- Hangs a two-axis camera under an aircraft's equipment tray and holds the motor that rolls it.
- Datum: the camera ball's centre; y forward, z up.
- Four rubber dampers with M3 threads end at z 33, at x ±17, y -43 and +22.
- Roll motor: 22 mm across, 8 long, axis along y through the datum, base at y -37 facing forward. Three M2 threads lie on a 12 mm circle; leads pass its 3 mm hollow shaft.
- The turning yoke keeps within 21.4 mm of the roll axis. It has two 3 mm pegs, at zero roll level with that axis and 14.5 mm to each side of it, which reach 4.5 mm back beside the motor. They must stop the roll at 50 degrees each way.
- The well is 47.1 mm wide, and its end walls stand at y -50.3 and 28.
- A controller, 26 x 6 x 18, is taped to the mount's back above the motor, from z 11 to 29. Its leads run down to the hollow shaft.
- The motor carries about 52 g, 33 mm ahead of it. A parachute shock of 20 g makes that 0.34 N m.
- Two hundred a year; damp air.

The motor has to hang behind the ball while the dampers sit above it, so the mount is a flat frame with a post at right angles. Printed in PA12, frame, post and roll stop are one piece, and no joint can work loose under vibration.

The frame is 43 x 74 mm and 2 mm thick. That leaves 2 mm to each side of the well for the dampers to move, 1.5 mm ahead and 2.8 mm behind. The post is 4 mm thick and widens from 22 to 24 mm. Above the motor, the parachute's shock bends it with 340 / (24 x 4² / 6) = 5 MPa. Two gussets stiffen the corner with the frame, which would otherwise let the camera nod.

Countersunk holes take the motor's three screws from behind, so no head stands in the way of the leads that come down from the controller. A 4 mm hole passes the leads. Beside the motor a wedge-shaped lug stands in the path of the yoke's pegs, and its flanks stop them at 50 degrees.

The model, in CadQuery:

```python
"""Camera mount. About the ball's middle: a frame on four dampers, and the post of the roll motor."""

import math
import cadquery as cq

BALL = cq.Vector(0, 290, 27)
GIMBAL_D = 22
GIMBAL_H = 8
GIMBAL_BORE = 3
GIMBAL_PCD = 12
YOKE_T = 4
YOKE_BACK = 25
POST_Y = -YOKE_BACK - YOKE_T - GIMBAL_H
POST_W, MOUNT_W, MOUNT_T, MOUNT_DAMPERS = 24, 43, 2, [(x, y) for x in (-17, 17) for y in (247, 312)]
ROLL = 45
OVERRUN = 5
ROLL_STOP = dict(r=14.5, d=3)
TRAY_Z = 70
DAMPER_H = 10
M2_HOLE = 2.4
M3_HOLE = 3.4
M2_SINK = 4.5


def about(size, middle=0):
    return middle - size / 2, middle + size / 2


def gimbal_holes(turn=90):
    return [(GIMBAL_PCD / 2 * math.cos(math.radians(a)), GIMBAL_PCD / 2 * math.sin(math.radians(a))) for a in (turn, turn + 120, turn + 240)]


ROLL_MOTOR = cq.Plane((0, POST_Y, 0), (-1, 0, 0), (0, 1, 0))  # about the ball's middle; z from the motor's base to its bell

top = TRAY_Z - DAMPER_H - BALL.z
rear, front = MOUNT_DAMPERS[0][1] - BALL.y, MOUNT_DAMPERS[1][1] - BALL.y

base = cq.Workplane("XY", origin=(0, 0, top - MOUNT_T))
window = base.rect(POST_W - 4, 38).extrude(MOUNT_T).edges("|Z").fillet(5)
dampers = base.pushPoints([(x, y - BALL.y) for x, y in MOUNT_DAMPERS]).circle(M3_HOLE / 2).extrude(MOUNT_T)
mount = (
    base.center(0, (rear + front) / 2)
    .rect(MOUNT_W, front - rear + 9)
    .extrude(MOUNT_T)
    .edges("|Z")
    .fillet(4)
    .cut(window)
    .cut(dampers)
)

post = (
    cq.Workplane(ROLL_MOTOR)
    .polyline([(POST_W / 2 - 1, 0), (POST_W / 2, top - 1), (-POST_W / 2, top - 1), (1 - POST_W / 2, 0)])
    .close()
    .extrude(-YOKE_T)
    .union(cq.Workplane(ROLL_MOTOR).circle(POST_W / 2 - 1).extrude(-YOKE_T))
    .cut(cq.Workplane(ROLL_MOTOR).circle(GIMBAL_BORE / 2 + 0.5).extrude(-YOKE_T))
)
mount = mount.union(post)

for x in about(POST_W - 4):  # gussets
    gusset = (
        cq.Workplane("YZ", origin=(x, 0, 0))
        .polyline([(POST_Y, top - 14), (POST_Y + 13, top - 1), (POST_Y, top - 1)])
        .close()
        .extrude(0.8, both=True)
    )
    mount = mount.union(gusset)

# the yoke's pegs stop on this lug
reach, half = ROLL_STOP["r"] + ROLL_STOP["d"], 90 - ROLL - OVERRUN - math.degrees(math.asin(ROLL_STOP["d"] / 2 / ROLL_STOP["r"]))
wedge = (
    cq.Workplane(ROLL_MOTOR)
    .polyline([(0, 0), *[(x, reach) for x in about(2 * reach * math.tan(math.radians(half)))[::-1]]])
    .close()
    .extrude(GIMBAL_H - 1)
)
lug = cq.Workplane(ROLL_MOTOR).circle(reach - 0.5).circle(GIMBAL_D / 2 + 1).extrude(GIMBAL_H - 1).intersect(wedge)
mount = mount.union(lug)

# the three screws of the gimbal motor, their heads at the back of the post
result = (
    mount.copyWorkplane(cq.Workplane("XZ", origin=(0, POST_Y - YOKE_T, 0)))
    .pushPoints(gimbal_holes())
    .cskHole(M2_HOLE, M2_SINK, 90, depth=YOKE_T + 1)
)
```
